Forty gas nozzles are screwed into a hot steel drum from inside. Heat cycles could loosen them, and a loose one would fall onto the work. This part locks them from outside the drum. Distances run forward from the rear face of the drum's back plate.
- Nozzles stand in eight rows of five, 45° apart, at 227, 379, 531, 683 and 835.
- Behind the drum each shows a neck of 34.4 with 3 mm cross holes, which line up along the row at radius 459.1.
- The back plate is a stainless disc of radius 456, with eight spokes 50 wide that run outward midway between the rows; the part may be fastened to it.
- Drum and plate are stainless 304 and grow 1.5% at full heat.
- It must be removable when nozzles are changed. Four per furnace, 48 a year.

A straight wire through a whole row stops all five nozzles from turning or dropping out. Four pieces for eight rows means two rows each, so I bend a hairpin from 2 mm wire. It runs easily through the 3 mm holes.

Two rows 45° apart at radius 459.1 are 2 × 459.1 × sin 22.5° = 351.4 mm apart, and that is the distance between the legs. The legs are 878 long, which takes them 42 mm past the centre of the farthest nozzle. They clear the edge of the back plate by 2 mm.

The bow lies flat on the plate's rear face, where a few weld tacks hold it. Grinding those off frees the wire. The front ends stay loose. Being 304 like the drum, the wire grows with it and does not drag at the nozzles. Two bends of 3 mm radius are all the forming.

CAD program (CadQuery, mm):

```python
"""Nozzle wire. Its front ends stand on z = 0 and z runs rearward; the rear face of the back plate is at z = 877.
The values named Y run rearward too, from the front of the furnace's frame."""

import math
import cadquery as cq

BOW_R = 1.5  # bend radius of round bar, in diameters
CLAMP_ANGLES = [22.5 + 45 * k for k in range(8)]
INNER_R = 450
INNER_T = 4  # the inner drum's wall is tapped for nozzles and pins, whose threads are painted with yttria stop-off against seizing
BACK_Y = 1055
PLATE_T = 4
SHIELD_RADII = (423, 430, 437, 443)
BAND_Y0 = 148
BAND_PITCH = 152
BAND_Y = [BAND_Y0 + BAND_PITCH * k for k in range(6)]
GAP_Y = [y + BAND_PITCH / 2 for y in BAND_Y[:-1]]
NOZZLE_BODY = 38
NOZZLE_RIM = 42
NOZZLE_PILOT = 7
NOZZLE_WIRE = 2
FLOAT = 4


def polar(r, angle):
    return r * math.cos(math.radians(angle)), r * math.sin(math.radians(angle))


def bent_rod(d, span, high):
    """Round bar bent to a bow; it starts upright."""
    radius = BOW_R * d
    path = (
        cq.Workplane("XZ")
        .moveTo(-span / 2, 0)
        .lineTo(-span / 2, high - radius)
        .tangentArcPoint((radius, radius))
        .lineTo(span / 2 - radius, high)
        .tangentArcPoint((radius, -radius))
        .lineTo(span / 2, 0)
    )
    return cq.Workplane("XY", origin=(-span / 2, 0, 0)).circle(d / 2).sweep(path)


NOZZLE_SEAT = INNER_R - SHIELD_RADII[0] + FLOAT
NOZZLE_R, NOZZLE_L = math.sqrt(INNER_R**2 - (NOZZLE_BODY / 2) ** 2) - NOZZLE_SEAT, NOZZLE_SEAT + INNER_T + 2
NOZZLE_CROSS_Z = NOZZLE_L + NOZZLE_PILOT / 2
HAIRPIN_R, HAIRPIN_HALF = polar(NOZZLE_R + NOZZLE_CROSS_Z, CLAMP_ANGLES[0])
HAIRPIN_Y = GAP_Y[0] - NOZZLE_RIM
HAIRPIN = 2 * HAIRPIN_HALF, BACK_Y + PLATE_T + NOZZLE_WIRE / 2 - HAIRPIN_Y

# through two rows of nozzles behind the drum: they can neither turn nor drop out
wire = bent_rod(NOZZLE_WIRE, *HAIRPIN)

result = wire
```
